A robot's forearm hangs in one crossed roller bearing. This ring sits in the bearing's inner ring and links a thin, flexible drive plate to the forearm tube.

Datum: the face that the inner ring rests against; positive toward the tube; mm.
- Bearing: 100 × 150 × 20, from 0 to 20; its inner ring may be backed up to 112 across.
- Drive plate: 139 across and 0.5 thick, against the hub at −5.5; sixteen M3 screws on 132. Inside 125 it must be free to flex.
- A fixed ring of 142 bore surrounds the drive plate's side.
- Tube: its spigot fills the bearing's bore from 16 to 20, and twelve M5 screws on 91 (first at 15°) must clamp the inner ring.
- Seal carrier: 81.85 across, from −5.5 to 3.5, inside the hub.
- Peak torque 212 N m, peak bending 934 N m.
- 300 a year.

Space decides the material. Between the seal carrier's 82 mm bore and the bearing's 100 mm seat there is 9 mm of wall, and M5 threads run down its middle with only 2 mm of metal on either side. In bending the hardest-loaded screw pulls 4 × 934 / (12 × 0.091) = 3.4 kN. I choose C45 steel, turned from hollow bar.

The hub ends at 15.8, which is 0.2 mm short of the tube's spigot. The screws therefore pull the tube onto the inner ring and clamp it against the 112 mm shoulder, rather than bottoming on the hub.

A 139 mm rim, 4.5 mm thick, takes the drive plate's M3 screws and clears the fixed ring by 1.5 mm. Inside 125 mm the face is cut back by 1 mm, so the plate can flex without touching.

The bearing's seat is ground to 100.01 mm for a light press.

CAD program (CadQuery, mm):

```python
"""Forearm hub. Z points toward the tube; the face that the inner ring rests against lies at Z = 199."""

import cadquery as cq

PITCH = {3: 0.5, 4: 0.7, 5: 0.8, 6: 1, 8: 1.25, 10: 1.5, 12: 1.75, 16: 2, 20: 2.5}
TAP_DRILL = {3: 2.5, 4: 3.3, 5: 4.2, 6: 5, 8: 6.8, 10: 8.5, 12: 10.2, 16: 14, 20: 17.5}

REDUCER_4_OUT = 25
REDUCER_4_SEAT = 168
BEARING_4 = (100, 150, 20)
BEARING_4_AT = 199
BEARING_4_SHOULDERS = (112, 136)
CLAMP_GAP = 0.2  # left under the tube's spigot, so that its screws clamp the inner ring
DRIVE_PLATE, DRIVE_PLATE_ROOM = (46, 139, 0.5), (125, 1)
DRIVE_PLATE_SCREWS = (3, 132, 16)  # thread, pitch circle, count
HUB_BORE = 82
HUB_RIM_T = 4.5
HUB_EDGE = 0.3  # bevel on turned edges
TUBE_START = BEARING_4_AT + BEARING_4[2]
TUBE_SCREWS = (5, 91, 12, 15)  # thread, pitch circle, count, start angle
TUBE_SCREW_DEPTH = 12
TUBE_SPIGOT = (110, 4)

TUBE_NOSE = TUBE_START - TUBE_SPIGOT[1]
DRIVE_PLATE_AT = REDUCER_4_SEAT + REDUCER_4_OUT
HUB_AT = DRIVE_PLATE_AT + DRIVE_PLATE[2]
HUB_END = TUBE_NOSE - CLAMP_GAP

# The turned section, as corners (radius, level)
rim_r = DRIVE_PLATE[1] / 2
shoulder_r = BEARING_4_SHOULDERS[0] / 2
seat_r = (BEARING_4[0] + 0.01) / 2
room_r = DRIVE_PLATE_ROOM[0] / 2
bore_r = HUB_BORE / 2
rim_top = HUB_AT + HUB_RIM_T
room_top = HUB_AT + DRIVE_PLATE_ROOM[1]
e = HUB_EDGE

HUB_SECTION = [
    # outside, upward
    (rim_r - e, HUB_AT),
    (rim_r, HUB_AT + e),
    (rim_r, rim_top - e),
    (rim_r - e, rim_top),
    (shoulder_r, rim_top),
    (shoulder_r, BEARING_4_AT - e),
    (shoulder_r - e, BEARING_4_AT),
    (seat_r, BEARING_4_AT),
    (seat_r, HUB_END - e),
    (seat_r - e, HUB_END),
    # inside, downward
    (bore_r + e, HUB_END),
    (bore_r, HUB_END - e),
    (bore_r, room_top + e),
    (bore_r + e, room_top),
    (room_r, room_top),
    (room_r, HUB_AT + e),
    (room_r + e, HUB_AT),
]

hub = cq.Workplane("XZ").polyline(HUB_SECTION).close().revolve(360, (0, 0, 0), (0, 1, 0))

# Tapped through the rim for the drive plate
m, pcd, count = DRIVE_PLATE_SCREWS
plate_holes = (
    cq.Workplane("XY", origin=(0, 0, HUB_AT - 0.5))
    .polarArray(pcd / 2, 0, 360, count)
    .circle(m / 2)
    .extrude(HUB_RIM_T + 1)
)

# Tapped from above for the tube, with the tap drill running on below the thread
m, pcd, count, start = TUBE_SCREWS
tube_top = cq.Workplane("XY", origin=(0, 0, HUB_END))
tube_threads = tube_top.polarArray(pcd / 2, start, 360, count).circle(m / 2).extrude(-TUBE_SCREW_DEPTH)
tube_drilled = (
    tube_top.polarArray(pcd / 2, start, 360, count)
    .circle(TAP_DRILL[m] / 2)
    .extrude(-(TUBE_SCREW_DEPTH + 3 * PITCH[m]))
)

result = hub.cut(plate_holes).cut(tube_threads).cut(tube_drilled)
```
